This gear takes the drive from a motor's worm and passes it to the next gear in a toy's lift. It turns freely on a fixed 2 mm steel pin. Datum x = 0 is the plane of the worm's axis, across the pin.

- Worm: nylon, single start, module 0.5, pitch diameter 6 mm, axis 9 mm from the pin. Its groove has 0.06 mm of spare width.
- Next gear: 32 teeth, module 0.5, from x = 4.1 to 6.6, axis 10.4 mm from the pin, set 0.1 mm closer than theory. Its teeth are shifted inward by 0.4 of the module.
- Case faces that stop it sideways: x = -1.45 and 7.65.
- Nothing else comes within 7.1 mm of the pin's axis.

The highest torque is 7 mN·m, at up to 390 rpm, greased. Plan for 100,000 pieces a year.

Both meshes lie on one pin, so wheel and pinion are one moulding and no joint has to carry torque.

The worm side gives (2 × 9 - 6) / 0.5 = 24 teeth, 13 mm outside. The other side gives 2 × 10.5 / 0.5 - 32 = 10 teeth. Ten teeth would be undercut, so the pinion is shifted outward by 0.4 of the module to match its mate.

The wheel is 2.5 mm wide, centred on the worm. Its teeth are straight, so it draws straight out of the mould, and the worm's spare groove width takes up the small mismatch. The pinion runs on to x = 7.45, past the full width of the next gear, and its end bears on the case. Total end play is 0.4 mm.

The pinion's teeth carry only 7 mN·m / 2.5 mm = 2.8 N. Acetal suits that, and slides well on steel and on the nylon worm. The bore is 2.2 mm, which leaves almost 1 mm of wall under the pinion's roots.

The model, in FreeCAD:

```python
"""Worm wheel. The pin's axis is z here, which is the brief's x; z = 0 is the plane of the worm's axis."""

import math
import FreeCAD as App
import Part
from FreeCAD import Vector

PLAY = 0.2  # between faces that run on each other
PIN = 2
BORE = PIN + PLAY  # a pin runs in it
MODULE, PINION, SHIFT, BACKLASH = 0.5, 10, 0.4, 0.05  # the pinion is shifted out, the worm wheel is not shifted; each tooth is thinned by the backlash
WORM_WHEEL = 24
WORM_WHEEL_HALF = 1.25
CASE_X = (7.65, 9)


def polar(centre, radius, angle):
    return (centre[0] + radius * math.cos(math.radians(angle)), centre[1] + radius * math.sin(math.radians(angle)))


def involute(module, teeth, shift, angle):
    """The edges of one tooth about the given direction, from root to root, and the corners where it starts and ends."""
    pitch, pressure = module * teeth / 2, math.radians(20)
    base, root, tip = pitch * math.cos(pressure), pitch + module * (shift - 1.25), pitch + module * (shift + 1 - 0.1 * (shift > 0))
    low = max(base, root)
    radii = (low, low + 0.4 * (tip - low), tip)
    left, right = ([Vector(*polar((0, 0), r, angle + s * math.degrees(half_tooth(module, teeth, shift, r))), 0) for r in radii] for s in (-1, 1))
    edges = [Part.Arc(*left).toShape(), Part.LineSegment(left[2], right[2]).toShape(), Part.Arc(*right[::-1]).toShape()]
    first, last = left[0] * (root / low), right[0] * (root / low)
    if low > root:
        edges = [Part.LineSegment(first, left[0]).toShape(), *edges, Part.LineSegment(right[0], last).toShape()]
    return edges, first, last


def half_tooth(module, teeth, shift, radius):
    """Half the angle that a 20 degree involute tooth covers at a radius."""
    pressure = math.radians(20)
    there = math.acos(min(module * teeth / 2 * math.cos(pressure) / radius, 1))
    return (math.pi / 2 + 2 * shift * math.tan(pressure) - BACKLASH / module) / teeth + math.tan(pressure) - pressure - math.tan(there) + there


def gear(teeth, shift, module=MODULE):
    """The face of a spur gear with a tooth on +x."""
    each = [involute(module, teeth, shift, 360 * k / teeth) for k in range(teeth)]
    return Part.Face(Part.Wire([e for this, after in zip(each, each[1:] + each[:1]) for e in (*this[0], Part.LineSegment(this[2], after[1]).toShape())]))


GEAR_END = CASE_X[0] - PLAY

wheel = gear(WORM_WHEEL, 0).translated(Vector(0, 0, -WORM_WHEEL_HALF)).extrude(Vector(0, 0, 2 * WORM_WHEEL_HALF))
pinion = gear(PINION, SHIFT).translated(Vector(0, 0, 1)).extrude(Vector(0, 0, GEAR_END - 1))
bore = Part.makeCylinder(BORE / 2, 18, Vector(0, 0, -9))

result = wheel.fuse(pinion).removeSplitter().cut(bore)
Part.show(result)
```
